Top cover of a laboratory shaker's case. A platform circles above it on four posts. Millimetres from the orbit's centre; front is −y.

- Lower shell, jointed at z 0: x ±145.5, y −204.5 to 140.5, front 13 further back left of a wave at x −46 to −4; corners R42.5 front, R24.5 rear. A lip 1.5 further in rises 1.8. 3.5 screws enter 10 from below at (±118, 112), (±118, 30), (±110, −150).
- Posts: 7.1 across, at (±62, ±75), circling at 10 radius.
- Moving screw heads inside reach z 15.9. The platform hangs to z 31, or 22.8 beyond ±112.
- Panel at (51, −175, 12.7), tilted 13°: film 77 × 48 × 0.3; board 9.6 behind, screws at (±35, ±19); displays 22.5 and 30 × 14 at (−17.5, 6), (13.5, 6); four 3.5 plungers, 17.5 apart, y −13, travel 0.25.
- IP21, ethanol wiping, 5 to 40 °C.
- 3,000 a year.

Four moving posts must pass through a cover that still sheds drips. Each post sweeps 20 + 7.1 = 27.1 mm, so the openings are 34 mm and leave 3.4 mm all round. A 4.5 mm rim round each holds back water lying on top.

I mould the shell in ABS with 2.5 mm walls, because rims, screw bosses and panel then come in one shot. Ethanol wiping is to be tested.

The roof's middle is raised by 3 mm and clears the moving screw heads by 3.6 mm; a flat roof would leave 0.6 mm. The skirt stands 1.5 mm outside the lower shell, so drips fall clear of the joint.

The panel is tilted, but its windows and key holes run straight along the mould's draw and need no slide. The board's bosses are filled out uphill for the same reason. Their slanted 2.3 mm pilot holes are drilled afterwards. Shallow dishes under the keys let the film move.

The model, in build123d:

```python
"""Upper shell. The joint with the lower shell, z 0 in the brief, lies at z = 64 here."""

import math
from functools import cache
from build123d import *

WIDTH, DEPTH, REAR = 294, 348, 142
FRONT = REAR - DEPTH
WAVE_X, WAVE_DEPTH, WAVE_R = (-46, -4), 13, 75
FRONT_R, REAR_R = 44, 26
SEAM = 64
DECK = 83
WALL, SKIRT_DRAFT, EDGE_R = 2.5, 2, 2
NOSE, FASCIA_TILT, SHOULDER, CREASE_R = 5.5, 13, 4, 60
PAD, PAD_R, PAD_H = (196, 242), 28, 3
OPENING_D, RIM_H = 34, 4.5
RIB_Y = (-96, -48, 30, 100)
CASE_SCREWS = [(s * x, y) for x, y in ((118, 112), (118, RIB_Y[2]), (110, -150)) for s in (-1, 1)]
BOSS_DRAFT = 1
ROOT_R = 0.8
PANEL_X, PANEL_UP, OVERLAY, OVERLAY_R = 51, 32, (77, 48), 5
FILM, BACKING = 0.125, 0.175
KEYS, KEY_D = [(17.5 * (i - 1.5), -13) for i in range(4)], 11
DISPLAY_Y = 6
WINDOW_H = 13
WINDOW_R = 0.5
DISPLAYS = {3: (-17.5, 24), 4: (13.5, 31.5)}  # digits: middle and width of the window
KEY_H = 9.5
KEY_HOLE = 5
KEY_DISH = 0.7
PANEL_DEPTH = KEY_H + FILM
PANEL_SCREWS = [(x, y) for x in (-35, 35) for y in (-19, 19)]
PILOT_D = 2.3
PILOT_L = 6.8
POSTS = [(x, y) for x in (-62, 62) for y in (-75, 75)]
UP = (Align.CENTER, Align.CENTER, Align.MIN)
DOWN = (Align.CENTER, Align.CENTER, Align.MAX)
FLIP = Rot(180, 0, 0)
FASCIA = Pos(0, FRONT, SEAM + NOSE) * Rot(FASCIA_TILT, 0, 0)
PANEL = FASCIA * Pos(PANEL_X, PANEL_UP)


def plan(inset, z=SEAM, lean=(0, 0, 0, 0)):
    """The housing's outline, with its wavy front."""
    x, rear, left, right = WIDTH / 2 - lean[0], REAR - lean[1], FRONT + WAVE_DEPTH + lean[2], FRONT + lean[3]
    with BuildSketch(Plane.XY.offset(z)) as outline:
        with BuildLine():
            FilletPolyline((-x, rear), (-x, left), (WAVE_X[0], left), (WAVE_X[1], right), (x, right), (x, rear),
                           radius=[REAR_R, FRONT_R, WAVE_R, WAVE_R, FRONT_R, REAR_R], close=True)
        make_face()
        if inset:
            offset(amount=-inset)
    return outline.sketch.face()


def boss(d, height):
    """A drafted boss that stands on z = 0 and is d across at its end."""
    return Solid.make_cone(d / 2 + height * math.tan(math.radians(BOSS_DRAFT)), d / 2, height)


@cache
def lid_form(inset):
    """The upper shell as a solid block, or with an inset the room in it."""
    with BuildPart() as form:
        with Locations((0, REAR - DEPTH / 2, DECK - inset)):
            Box(WIDTH + 10, DEPTH + 10, 30, align=DOWN)
        with BuildSketch(Plane(FASCIA * Rot(90, 0, 0))):
            with BuildLine(Pos(0, -inset)):
                brow = FilletPolyline((-WIDTH, SHOULDER), (WAVE_X[0], SHOULDER), (WAVE_X[1], 0), (WIDTH, 0), radius=250)
                Polyline(brow @ 1, (WIDTH, 40), (-WIDTH, 40), brow @ 0)
            make_face()
        extrude(amount=100, both=True, mode=Mode.SUBTRACT)
        fillet([e for e in form.edges().group_by(Axis.Z)[-1] if e.center().Y < -PAD[1] / 2], CREASE_R - inset)
        extrude(plan(inset), 30, dir=(0, 0, 1), taper=SKIRT_DRAFT, mode=Mode.INTERSECT)
        if not inset:
            sides = [f for f in form.faces() if abs(f.normal_at().Z) < 0.5]
            roof = [e for f in form.faces() if f.normal_at().Z > 0.5 for e in f.edges()]
            fillet([e for f in sides for e in f.edges() if e in roof], EDGE_R)
        with BuildSketch(Plane.XY.offset(DECK - inset)):
            RectangleRounded(PAD[0] - inset, PAD[1] - inset, PAD_R - inset / 2)
        extrude(amount=PAD_H, taper=45)
    return form.part


def upper_moulding():
    top = DECK + PAD_H
    with BuildPart() as shell:
        add(lid_form(0))
        add(lid_form(WALL), mode=Mode.SUBTRACT)
        # Rimmed openings for the stand-offs, and the gate's pip
        with Locations([(x, y, top) for x, y in POSTS]):
            add(boss(OPENING_D + 4, RIM_H))
        add(post_openings(), mode=Mode.SUBTRACT)
        with Locations((0, 0, top)):
            add(boss(5, RIM_H))
        # Case bosses
        with BuildPart(mode=Mode.PRIVATE) as bosses:
            with Locations([Pos(x, y, DECK) * FLIP for x, y in CASE_SCREWS]):
                add(boss(7.5, DECK - SEAM))
            add(lid_form(WALL / 2), mode=Mode.INTERSECT)
            with Locations([(x, y, SEAM) for x, y in CASE_SCREWS]):
                Cone(1.45, 1.3, DECK - SEAM, align=UP, mode=Mode.SUBTRACT)
        add(bosses)
        fillet(shell.edges(Select.NEW), ROOT_R)
        # Panel: the overlay's recess, windows, and dishes and holes under the keys; the board's bosses
        with Locations([PANEL * Pos(x, y, -PANEL_DEPTH) for x, y in PANEL_SCREWS]):
            add(panel_boss())
        fillet(shell.edges(Select.NEW), ROOT_R)
        with BuildSketch(PANEL):
            RectangleRounded(OVERLAY[0] + 0.6, OVERLAY[1] + 0.6, OVERLAY_R + 0.3)
        extrude(amount=-FILM - BACKING, taper=20, mode=Mode.SUBTRACT)
        with BuildSketch(PANEL), Locations(KEYS):
            Circle(KEY_D / 2 + 0.5)
        extrude(amount=-KEY_DISH, taper=20, mode=Mode.SUBTRACT)
        add(panel_holes(), mode=Mode.SUBTRACT)
    return shell.part


def panel_boss():
    """It stands square to the panel round its screw, and is filled out uphill so that it draws from the mould."""
    height = PANEL_DEPTH - WALL / 2
    lean = height * math.tan(math.radians(FASCIA_TILT))
    with BuildPart() as peg:
        with BuildSketch():
            Circle(2.7)
        with BuildSketch(Pos(0, lean / 2, height)):
            Ellipse(3, 2.9 + lean / 2)
        loft()
    return peg.part


def post_openings():
    with BuildPart() as openings:
        with Locations([(x, y, DECK + PAD_H - WALL) for x, y in POSTS]):
            Cone(OPENING_D / 2, OPENING_D / 2 + 0.2, WALL + RIM_H, align=UP)
    return openings.part


def panel_holes():
    with BuildPart() as holes:
        with BuildSketch(PANEL):
            for x, width in DISPLAYS.values():
                with Locations((x, DISPLAY_Y + 0.5)):
                    RectangleRounded(width, WINDOW_H + 2, WINDOW_R)
            with Locations([(x, y + 0.35) for x, y in KEYS]):
                Circle(KEY_HOLE / 2)
        extrude(amount=WALL / math.cos(math.radians(FASCIA_TILT)), dir=(0, 0, -1))
    return holes.part


with BuildPart() as shell:
    add(upper_moulding())
    with Locations([PANEL * Pos(x, y, -PANEL_DEPTH) for x, y in PANEL_SCREWS]):
        Cylinder(PILOT_D / 2, PILOT_L, align=UP, mode=Mode.SUBTRACT)

result = shell.part
```
